A linear actuator in an underwater arm swings on screwed-in stubs, and this part seats one stub in the arm's side wall: a 15 mm polyethylene plate with a 3 mm steel sheet on each face, all of which can be cut to suit. From the plate's inner face, the stub has a 16 mm head that runs outward through the wall, an M12 × 1 thread over the first 7 mm inward and a 10 mm tip beyond; the tip takes up to 7.7 kN sideways, 11 mm inside that face, and none of it may rest on the plastic. The actuator's body and its 18 mm bush flange come to 7.1 mm from the face, countersunk M4 screws can enter through the outer sheet, and 120 are needed a year for work in seawater.

The overhung load has to reach both steel sheets as a couple. Their middles are 18 mm apart, so the inner one takes 7.7 × 27.6/18 = 11.8 kN and the outer one 4.1 kN the other way. A boss therefore passes through inner sheet and plate and ends hard against the outer sheet.

It is milled from 316. The boss is 22 mm across in the middle, round the 16 mm bore for the stub's head, with a 10 mm ear on each side. The ears hold M4 threads 14 mm from the centre, 14.5 mm deep, and keep the boss from turning.

A foot 3 mm thick stands 3.5 mm out all round and clamps the inner sheet to the plate. Only a land of 17.5 mm diameter, 1 mm high, comes up to the bush. The rest of the foot stays 1.1 mm clear of the swinging body.

CAD program (CadQuery, mm):

```python
"""Stub flange."""

import cadquery as cq

PITCH = {2: 0.4, 3: 0.5, 4: 0.7, 5: 0.8, 6: 1, 8: 1.25}
LEAD = 0.5  # lead-in chamfers
PLATE_T = 15
TRUSS_T = 3
FLANGE_T = 7
STUB_HEAD_D = 16
STUB_THREAD = 12
STUB_SCREW_X = 14
STUB_BOSS, STUB_FOOT, STUB_LAND = (22, 10, 4.5), 3.5, (17.5, 1)  # the boss's middle, ears and blends; how far its foot stands out; the land that meets the bush


def tapped(body, points, d, depth, pitch=None):
    """Blind threads in the top face, drilled three pitches deeper."""
    pitch = pitch or PITCH[d]
    top = body.faces(">Z").workplane(origin=(0, 0, 0))
    body = top.pushPoints(points).hole(d, depth)
    top = body.faces(">Z").workplane(origin=(0, 0, 0))
    return top.pushPoints(points).hole(core_d(d, pitch), depth + 3 * pitch)


def core_d(d, pitch):
    return round((d - pitch) * 20) / 20


def stub_screws(centre):
    return [(centre[0] + side * STUB_SCREW_X, centre[1]) for side in (-1, 1)]


def boss(z, height, grow=0):
    middle, ear, blend = STUB_BOSS
    width = ear + 2 * grow
    level = cq.Workplane("XY", origin=(0, 0, z))
    ears = level.slot2D(2 * STUB_SCREW_X + width, width).extrude(height)
    return (
        ears.union(level.circle(middle / 2 + grow).extrude(height))
        .edges("|Z")
        .filter(lambda e: abs(e.Center().x) < STUB_SCREW_X - 1)
        .fillet(blend)
    )


backing = TRUSS_T

land, step = STUB_LAND
flange = (
    boss(-backing, PLATE_T + backing)
    .union(boss(step - FLANGE_T, FLANGE_T - step - backing, STUB_FOOT))
    .union(cq.Workplane("XY", origin=(0, 0, -FLANGE_T)).circle(land / 2).extrude(step))
)
flange = (
    flange.faces(">Z")
    .workplane(origin=(0, 0, 0))
    .cboreHole(STUB_THREAD, STUB_HEAD_D, PLATE_T)
    .edges(cq.selectors.NearestToPointSelector((0, 0, PLATE_T)))
    .chamfer(LEAD)
)
flange = tapped(flange, stub_screws((0, 0)), 4, 14.5)

result = flange
```
